Front half of a child's remote control, 100,000 a year. It guides six buttons, holds the keypad and closes the case. The datum is the middle of the parting plane; z points to the front.

- Back half: rounded outline 94 x 52 mm. Thread-forming screws, 2 x 6 mm, come from behind at (±38.6, -13) and (±26, 19.4), reaching z 4.0, through seats 4.35 mm wide and 0.8 mm deep.
- Four buttons, 11.5 mm: (-23.2, 6.3), (-23.2, -7.7), (14.1, -0.7), (28.1, -0.7); flanges 13.6 mm square, cut back 0.5 mm toward the neighbouring button.
- Two buttons, 6 mm: (10.4, -12), (21.9, -12); flanges 9.4 x 7.4 mm.
- Flanges are 1.2 mm thick and stop upward at z 6.5. Travel is 1 mm; the buttons must not turn.
- Keypad: 1.6 mm holes at (-12, -0.7) and (2, -0.7), from z 1.45 to 3.45.
- A 5 mm diode lies in the parting plane at x 0, facing forward (+y).
- Assembled face down; falls from 1 m.

The buttons and the keypad are dropped into this half while it lies on its face, so it has to keep them in place by itself.

It is moulded in ABS, which is tough in a fall, with a 1.3 mm wall, 2.0 mm under the raised panel on its face. The holes are 0.4 mm wider than the buttons. Raised pads round the four large buttons lengthen their guides to 2.9 mm, so they tilt less.

Two ribs beside each flange, 0.15 mm away, keep the button from turning. They reach 2.2 mm down from the ceiling, which covers the flange over its whole travel, and their tips slope to lead it in.

Four 4.2 mm screw bosses run 0.8 mm past the parting plane into the back's seats. They line up the halves before the screws go in. Two posts end in 1.6 mm pegs that carry the keypad.

Half of the diode's 5.2 mm bore is cut into the edge, so the closed case holds it without another piece.

The part in build123d (millimetres):

```python
"""Handset front. Z = 0 is the back of the closed handset; the parting plane, the brief's datum, lies at z = 13.4."""

import math
from functools import cache
from build123d import *

DRAFT, PIN_DRAFT = 0.7, 0.55
PLATE = 1.2  # thickness of the buttons' flanges
PILOT_D = 1.6
BOSS_D = 4.2
SCREW_SHORT = 6
PEG_D = 1.6
PLAY = 0.2  # between moulded pieces that run or slip together
HANDSET = [(0, 22), (10, 23.2), (24, 26), (33, 23.5), (40.5, 15), (45.5, 3), (47.2, -8), (45.3, -18.5), (41.5, -24.2), (36.5, -26), (28, -23.8), (15, -21.2), (0, -20.4)]
HAND_WALL, HAND_SPLIT, HAND_TOP, HAND_EDGE = 1.3, 13.4, 21.2, 3.4
HAND_PANEL, HAND_PANEL_R, HAND_PANEL_RISE, POD_W, POD_RISE = (80, 32.6), 14.5, 0.7, 15.4, 0.9
KEY_PITCH, DRIVE_POD, STEER_POD = 14, (-23.2, -0.7), (21.1, -0.7)
KEYS = [(DRIVE_POD[0], DRIVE_POD[1] + KEY_PITCH / 2, 0), (DRIVE_POD[0], DRIVE_POD[1] - KEY_PITCH / 2, 180),
        (STEER_POD[0] - KEY_PITCH / 2, STEER_POD[1], 90), (STEER_POD[0] + KEY_PITCH / 2, STEER_POD[1], 270)]  # x, y, turn of the arrow
TRIM_KEYS = [(10.4, -12), (21.9, -12)]
KEY_D = 11.5
TRIM_D = 6
KEY_PLAY = 0.4
KEY_TRAVEL = 1.0
KEY_FLANGE = (13.6, 13.6)
TRIM_FLANGE = (9.4, 7.4)
FENCE_T = 1.2
FENCE_PLAY = 0.15
KEY_FENCES = [(0, 180), (0, 180), (90, 180), (90, 0), (0, 180), (0, 180)]  # the sides on which they stand, from +X
HAND_SCREWS = [(38.6, -13), (26, 19.4)]
HAND_BOARD_T = 1.2
KEYPAD_PEGS = [(-12, -0.7), (2, -0.7)]
KEYPAD_BOSS = (3.6, 2)
EMITTER, EMITTER_Y = (5, 8.6), 17.7
HAND_SPIGOT = 12.6
HAND_BOARD_Z = HAND_SPLIT + 0.25
KEYPAD_Z = HAND_BOARD_Z + HAND_BOARD_T
HAND_CEILING = HAND_TOP - HAND_WALL
KEY_UNDER = HAND_CEILING - PLATE
KEYPAD_HUB = KEYPAD_Z + KEYPAD_BOSS[1]


def flipped(points):
    """The same points on the left side."""
    return [(-x, *rest) for x, *rest in points]


def both_sides(points):
    return [*points, *flipped(points)]


def whole(half):
    """The closed outline of which the right half is given."""
    return [*half, *flipped([p for p in reversed(half) if p[0]])]


def inset(points, by):
    """An outline with every edge moved inward; outward if negative."""
    area = sum(a[0] * b[1] - b[0] * a[1] for a, b in zip(points, [*points[1:], points[0]]))
    moved = []
    for k, point in enumerate(points):
        before, here, after = Vector(points[k - 1]), Vector(point), Vector(points[(k + 1) % len(points)])
        a, b = (Vector(0, 0, area).cross(way).normalized() for way in (here - before, after - here))
        moved.append(tuple(here + (a + b) * (by / (1 + a.dot(b))))[:2])
    return moved


def box_outline(x0, x1, y0, y1):
    return [(x0, y0), (x1, y0), (x1, y1), (x0, y1)]


def steps(start, end, count):
    return [start + (end - start) * k / (count - 1) for k in range(count)]


def lean(height, taper=DRAFT):
    return abs(height) * math.tan(math.radians(taper))


def flat(points, z):
    return Face(Wire.make_polygon([(x, y, z) for x, y in points]))


def prism(points, z0, z1, taper=0.0, true_at=None):
    """An outline drawn from z0 to z1. It narrows toward z1 by the taper, and has its size at z0 or at true_at."""
    with BuildPart() as body:
        extrude(flat(points, z0), abs(z1 - z0), dir=(0, 0, z1 - z0))
        if taper:
            neutral = Plane((0, 0, z0 if true_at is None else true_at), z_dir=(0, 0, z1 - z0))
            draft(body.faces().filter_by(Plane.XY, reverse=True), neutral, taper)
    return body.part


def rounded_block(at, size, r, z0, z1, taper=DRAFT, turn=0):
    """A block with round corners that has its size at z0 and narrows toward z1."""
    with BuildPart() as body:
        for z, less in ((z0, 0), (z1, lean(z1 - z0, taper))):
            with BuildSketch(Plane.XY.offset(z)):
                with Locations(Location(at, turn)):
                    RectangleRounded(size[0] - 2 * less, size[1] - 2 * less, r - less)
        loft(ruled=True)
    return body.part


def post(at, d, z0, z1, taper=0.0, tip=0.0):
    """A round post or hole from z0 to z1, d across at z1 and wider toward z0 by the taper, with a chamfer at its tip."""
    r, back = d / 2, math.copysign(tip, z1 - z0)
    end = [(r, z1 - back), (r - tip, z1)] if tip else [(r, z1)]
    return turned([(0, z0), (r + lean(z1 - z0, taper), z0), *end, (0, z1)], at)


def turned(profile, at=(0, 0)):
    """A profile of radius and height, revolved about an upright axis."""
    with BuildPart() as body:
        with BuildSketch(Plane(origin=(*at, 0), x_dir=(1, 0, 0), z_dir=(0, -1, 0))):
            Polygon(*profile, align=None)
        revolve(axis=Axis((*at, 0), (0, 0, 1)))
    return body.part


def bore(at, d, mouth, end, lead=0.3):
    """A hole with a lead-in at its mouth."""
    r, deep = d / 2, math.copysign(lead, end - mouth)
    return turned([(0, mouth), (r + lead, mouth), (r, mouth + deep), (r, end), (0, end)], at)


def pilot(at, mouth, end):
    """The cored hole for a thread-forming screw; it has its size in the middle of the screw's grip."""
    r, deep = PILOT_D / 2 + lean(SCREW_SHORT / 2, PIN_DRAFT), math.copysign(0.3, end - mouth)
    return turned([(0, mouth), (r + abs(deep), mouth), (r, mouth + deep), (r - lean(end - mouth, PIN_DRAFT), end), (0, end)], at)


@cache
def pebble(end, wall=0.0):
    """One half of the handset's body, from the split to a flat face at the height end."""
    way = math.copysign(1, end - HAND_SPLIT)
    outline, reach = inset(whole(HANDSET), wall), abs(end - HAND_SPLIT) - wall
    profile = Edge.make_bezier((0, 0), (0.25, 0.6 * reach), (0.5, reach - 0.6), (HAND_EDGE - wall / 2, reach))
    half_x, half_y = max(x for x, _ in outline), max(y for _, y in outline)
    rings = [Edge.make_spline([Vector(x * (1 - p.X / half_x), y * (1 - p.X / half_y), HAND_SPLIT + way * p.Y) for x, y in outline[5:] + outline[:5]], periodic=True)
             for p in (profile @ u for u in steps(0, 1, 9))]
    with BuildPart() as body:
        loft([Face(Wire(ring)) for ring in rings])
    return body.part


def emitter_seat():
    """Half of it in each shell: a bore for the diode's body."""
    return Solid.make_cylinder((EMITTER[0] + PLAY) / 2, 10, Plane((0, EMITTER_Y, HAND_SPLIT), x_dir=(1, 0, 0), z_dir=(0, 1, 0)))


def key_fences():
    """Ribs under the front that stand beside the buttons' flanges; their tips lead the flanges in."""
    foot, fences = KEY_UNDER - KEY_TRAVEL, []
    for at, flange, ways in zip(key_places(), len(KEYS) * [KEY_FLANGE] + len(TRIM_KEYS) * [TRIM_FLANGE], KEY_FENCES):
        for way in ways:
            near, half = flange[0] / 2 + FENCE_PLAY, flange[1] / 2 - 0.4
            outline = box_outline(near, near + FENCE_T, -half, half)
            fences.append(Location(at, way) * (prism(outline, HAND_CEILING + 0.2, foot + 0.5) + prism(outline, foot + 0.5, foot, 20)))
    return fences


def key_places():
    return [k[:2] for k in KEYS] + TRIM_KEYS


face = HAND_TOP + HAND_PANEL_RISE
with BuildPart() as front:
    add(pebble(HAND_TOP))
    add(rounded_block((0, 0), HAND_PANEL, HAND_PANEL_R, face, HAND_SPLIT + 2, -1))
    chamfer(front.edges().group_by(Axis.Z)[-1], 0.4)
    for at, turn in ((DRIVE_POD, 90), (STEER_POD, 0)):
        with BuildSketch(Plane.XY.offset(face - 0.3)):
            with Locations(Location(at, turn)):
                SlotCenterToCenter(KEY_PITCH, POD_W)
        extrude(amount=POD_RISE + 0.3)
    chamfer(front.edges().group_by(Axis.Z)[-1], 0.6)
    add(pebble(HAND_TOP, HAND_WALL), mode=Mode.SUBTRACT)
    # Screw bosses, the buttons' fences, and the posts whose pegs carry the keypad
    add([*[post(at, BOSS_D, HAND_CEILING + 0.2, HAND_SPIGOT, DRAFT) for at in both_sides(HAND_SCREWS)],
         *key_fences(),
         *[post(at, 3, HAND_CEILING, KEYPAD_HUB, DRAFT) for at in KEYPAD_PEGS],
         *[post(at, PEG_D, KEYPAD_HUB, KEYPAD_Z, tip=0.3) for at in KEYPAD_PEGS]])
    add([*[pilot(at, HAND_SPIGOT, HAND_CEILING - 0.3) for at in both_sides(HAND_SCREWS)],
         *[bore(key[:2], KEY_D + KEY_PLAY, HAND_CEILING, face + POD_RISE) for key in KEYS],
         *[bore(at, TRIM_D + KEY_PLAY, HAND_CEILING, face + POD_RISE) for at in TRIM_KEYS],
         emitter_seat()], mode=Mode.SUBTRACT)

result = front.part
```
